We need the crosswise members of a laboratory furnace's frame. Each spans the 480 mm between the inner faces of two side members, which are 60 mm square. Angle brackets with M6 screws join them at the ends.

Equipment bolts to these members with M6 screws, at places that are only settled when the machine is aligned. The hardest-worked one holds the top of a vertical slide and can see 900 N sideways at mid-span; it should bend less than 0.2 mm there. Indoor air, no heat. We build 30 machines with five of these each, so 150 a year.

The fixings are settled late, so I want threads anywhere along the member. Slotted aluminium profile gives that: 60 × 60 mm, two 8 mm slots on each face at 15 mm either side of the centre, taking M6 slot nuts.

Stiffness is ample. The section's second moment is about 43 cm⁴, so 900 N at the middle of 480 mm bends it 900 × 480³ / (48 × 70,000 × 430,000) = 0.07 mm.

The piece is therefore just a length of 6063-T6 sawn square to 480 mm. The end brackets use the same slots, so it needs no drilling or tapping, and one piece serves all five places. A plain square tube would need its own hole pattern for each place, and new holes whenever the alignment moved.

The model, in CadQuery:

```python
"""Cross rail."""

import cadquery as cq

RIGHT = (1, 0, 0)
SIDES = (-1, 1)
BAR = 60
HALF = BAR / 2
SLOT = 15
SLOT_W, SLOT_LIP, SLOT_DEPTH = 8.2, 2.2, 9
CORE_D = 6.8
FRAME_X = 300
INNER_X = FRAME_X - BAR
FOUR_CORES = [(a * SLOT, b * SLOT) for a in SIDES for b in SIDES]


def shifted(points, du, dv):
    return [(u + du, v + dv) for u, v in points]


def mirrored(half):
    """A whole outline from its half on the +u side."""
    return half + [(-u, v) for u, v in reversed(half)]


def fourfold(quarter):
    return [(u * c - v * s, u * s + v * c) for c, s in ((1, 0), (0, 1), (-1, 0), (0, -1)) for u, v in quarter]


def profile(length):
    """A length of the 60 x 60 slotted profile, from the origin along +X."""
    lip, floor = HALF - SLOT_LIP, HALF - SLOT_DEPTH
    slot = mirrored([(SLOT_W / 2, HALF + 1), (SLOT_W / 2, lip), (8.25, lip), (8.25, HALF - 5), (4, floor)])
    core = fourfold([(11, -9), (19.5, -9), (24, -4.5), (lip, -4.5), (lip, 4.5), (24, 4.5), (19.5, 9), (11, 9)])

    bar = cq.Workplane("YZ").rect(BAR, BAR).extrude(length).edges("|X").fillet(2)
    for side in SIDES:
        groove = cq.Workplane("YZ").polyline(shifted(slot, side * SLOT, 0)).close().extrude(length)
        for angle in (0, 90, 180, 270):
            bar = bar.cut(groove.rotate((0, 0, 0), RIGHT, angle))
    bar = bar.cut(cq.Workplane("YZ").pushPoints(FOUR_CORES).circle(CORE_D / 2).extrude(length))
    return bar.cut(cq.Workplane("YZ").polyline(core).close().extrude(length))


result = profile(2 * INNER_X)
```
